We need the measuring barrel of a hand syringe for 500 µL, accurate to 1% over the full scale and read by eye to 5 µL, with marks at least 1 mm apart. Measure from its front end.

A PTFE plug 3.29 mm across fills the first 6.4 mm of the bore, and zero is at 6.5 mm. It needs 0.03 mm of squeeze, and its flange, 7.5 mm across, is pressed on the front end of the glass to seal there. Behind it slides a PTFE piston 4.4 mm long, whose lips are 3.32 mm across when free and want 0.06 mm of squeeze. Its 2.9 mm rod needs at least 15 mm of barrel behind the piston at full draw to steady it.

A metal fitting is bonded over each end. Both sockets are 7.95 mm across, lap 5 mm, and want 0.05 to 0.2 mm of adhesive a side. Overall length is 110 mm at most. It holds 5 bar and meets water, alcohols, acetonitrile and hexane. 3,000 a year.

The piston must be seen through the wall and the solvents must not attack it, so this is borosilicate 3.3 tube, shrunk on a mandrel to hold the bore within 0.01 mm.

Both the plug and the lips ask for a 3.26 mm bore. That gives 8.35 mm², so 500 µL takes 60 mm. Fifty divisions come out 1.2 mm apart, and half of one reads 5 µL.

The outside is 7.7 mm, which leaves 0.125 mm for adhesive. At 92.5 mm long, 21.6 mm of glass remains behind the piston at full draw.

Both ends are ground square, and the bore opens to 4.06 mm over the last 1 mm, so plug and lips enter without being shaved. Zero lies 6.5 mm from the front, 1.5 mm clear of the fitting. The marks are printed and fired, 0.3 mm wide, and longer at every 50 and 100 µL, so they can be counted without figures.

CAD program (build123d, mm):

```python
"""Barrel. Z starts at the rear end; the front end, from which the brief measures, is at GLASS_L."""

from build123d import *

GLASS_D = 7.7
GLASS_L = 92.5  # the ends lie in the fittings
BORE, STROKE = 3.26, 60  # 500 µL
ENTRY, ENTRY_L = 0.4, 1  # radial and axial lead-in at both ends of the bore
DIVISIONS = 50
TICK_R, TICK_DEPTH = 0.3, 0.04  # the ticks are printed and fired on uncut glass; they are drawn as a shallow round engraving
TICK_FROM, TICK_ARCS = -30, (24, 38, 54)  # degrees from the -Y side, and round the tube for the ticks of 10, 50 and 100 µL
ZERO_FROM, ZERO_ARC = -56, 100
SPIGOT_L = 6.5
FLOOR_T = 1.5
BUTTON_H = 12.5
ROD_GAP = 6.3
FLANGE_Z = BUTTON_H + ROD_GAP
GLASS_Z = FLANGE_Z + FLOOR_T
ZERO_Z = GLASS_Z + GLASS_L - SPIGOT_L
TICKS = [(ZERO_FROM, ZERO_ARC, [0]), *[(TICK_FROM, arc, [n for n in range(1, DIVISIONS + 1) if (n % 5 == 0) + (n % 10 == 0) == rank])
                                       for rank, arc in enumerate(TICK_ARCS)]]

zero, radius, front = ZERO_Z - GLASS_Z, GLASS_D / 2, Plane.XZ.rotated((0, 0, -90))
with BuildPart() as barrel:
    with BuildSketch(front):
        Polygon((BORE / 2 + ENTRY, 0), (radius, 0), (radius, GLASS_L), (BORE / 2 + ENTRY, GLASS_L),
                (BORE / 2, GLASS_L - ENTRY_L), (BORE / 2, ENTRY_L), align=None)
    revolve(axis=Axis.Z)
    for start, arc, ticks in TICKS:
        with BuildSketch(front.rotated((0, 0, start))):
            with Locations([(radius + TICK_R - TICK_DEPTH, zero - n * STROKE / DIVISIONS) for n in ticks]):
                Circle(TICK_R)
        revolve(axis=Axis.Z, revolution_arc=arc, mode=Mode.SUBTRACT)

result = barrel.part
```
